Dust must stay out of the 6 mm wide slot on top of an aluminium cylinder barrel, 415 mm long. A carriage travels along the slot, so the cover has to rise through it and lie down again behind it, at up to 2 m/s and at every stroke.

Heights are from the barrel's top. The cover lies flush in a recess 8.6 mm wide, which is milled to suit its thickness. The carriage lifts it by 3.35 mm, between 38 and 23 mm either side of the carriage's centre, over shoes of 44 mm radius. Its tunnel is 9 mm wide, from 2.8 to 5 mm high. For this drawing the carriage stands 16 mm left of mid-barrel.

Clamps turn each end up by 45° over a 2 mm edge, 4.5 mm beyond the barrel, to 7 mm high. They hold it at a pull of 60 N, which alone keeps it down. -20 to 80 °C; 1,200 a year.

Bending over the shoes decides the thickness. At 0.15 mm the stress is 190,000 × 0.15 / (2 × 44) = 324 MPa, and the 60 N pull adds 50 MPa. At 0.2 mm the bending alone would be about 430 MPa. Heat adds to the pull, because the aluminium barrel grows by 6.4 millionths per degree more than the strip. Clamped at 20 °C and run at 80 °C, the strip takes another 190,000 × 0.0000064 × 60 = 73 MPa, which makes 447 MPa in all. Spring-hard 301 stainless can work at this level and doesn't rust. Where the carriage presses the strip back down it bends more sharply, so the margin is modest and needs an endurance test, run at 80 °C, where the pull is highest.

Cold does the opposite. At -20 °C the strip loses 49 of the pull's 50 MPa, and under 2 N is left to keep it down. That is just taut, with nothing in hand: clamp it at 20 °C or cooler and with no less than 60 N, or it goes slack there.

The width is 8 mm. That covers the slot by 1 mm on each side and leaves 0.3 mm a side in the recess and 0.5 mm in the tunnel.

I buy slit strip with dressed edges, because a raw slit edge would start cracks, and cut it to length with a tail to pull it by. It goes in flat. The clamps form the two tight end bends once, as they are screwed down, and these don't flex afterwards. The drawing shows it lifted, turned up and trimmed.

The part in build123d (millimetres):

```python
"""Cover strip. x runs from mid-barrel, z from the barrel's underside, 52 mm below its top."""

from build123d import *

STROKE = 300
END_TO_CENTRE = 77.5  # end face to carriage centre at the end of the stroke
SQUARE = 52
CAP_T = 20
LENGTH = STROKE + 2 * END_TO_CENTRE
BARREL_L = LENGTH - 2 * CAP_T
CARRIAGE_X = -16  # where the carriage stands, from mid-stroke
STRIP_W = 8
STRIP_T = 0.15
STRIP_Z = SQUARE - STRIP_T
STRIP_LIFT, STRIP_LOW_X, STRIP_HIGH_X, STRIP_BEND_R = 3.35, 38, 23, 45  # its way through the carriage
STRIP_END_X, STRIP_END_R, STRIP_END_Z = 4.5, 2, 59  # where each clamp block turns it up by 45 degrees


def strip_way():
    """The cover strip's middle line."""
    low, bend = STRIP_Z + STRIP_T / 2, BARREL_L / 2 + STRIP_END_X
    high, end = low + STRIP_LIFT, bend + STRIP_END_Z - low
    with BuildLine(Plane.XZ, mode=Mode.PRIVATE) as way:
        FilletPolyline((-end, STRIP_END_Z), (-bend, low), (CARRIAGE_X - STRIP_LOW_X, low), (CARRIAGE_X - STRIP_HIGH_X, high), (CARRIAGE_X + STRIP_HIGH_X, high),
                       (CARRIAGE_X + STRIP_LOW_X, low), (bend, low), (end, STRIP_END_Z), radius=[r + STRIP_T / 2 for r in (STRIP_END_R, *[STRIP_BEND_R] * 4, STRIP_END_R)])
    return way.wires()[0]


# Goes in flat; drawn as the carriage's shoes lift it and the clamps turn its ends up, with its tail trimmed off
way = strip_way()
with BuildPart() as strip:
    with BuildSketch(Plane(way @ 0, x_dir=(0, 1, 0), z_dir=way % 0)):
        Rectangle(STRIP_W, STRIP_T)
    sweep(path=way)

result = strip.part
```
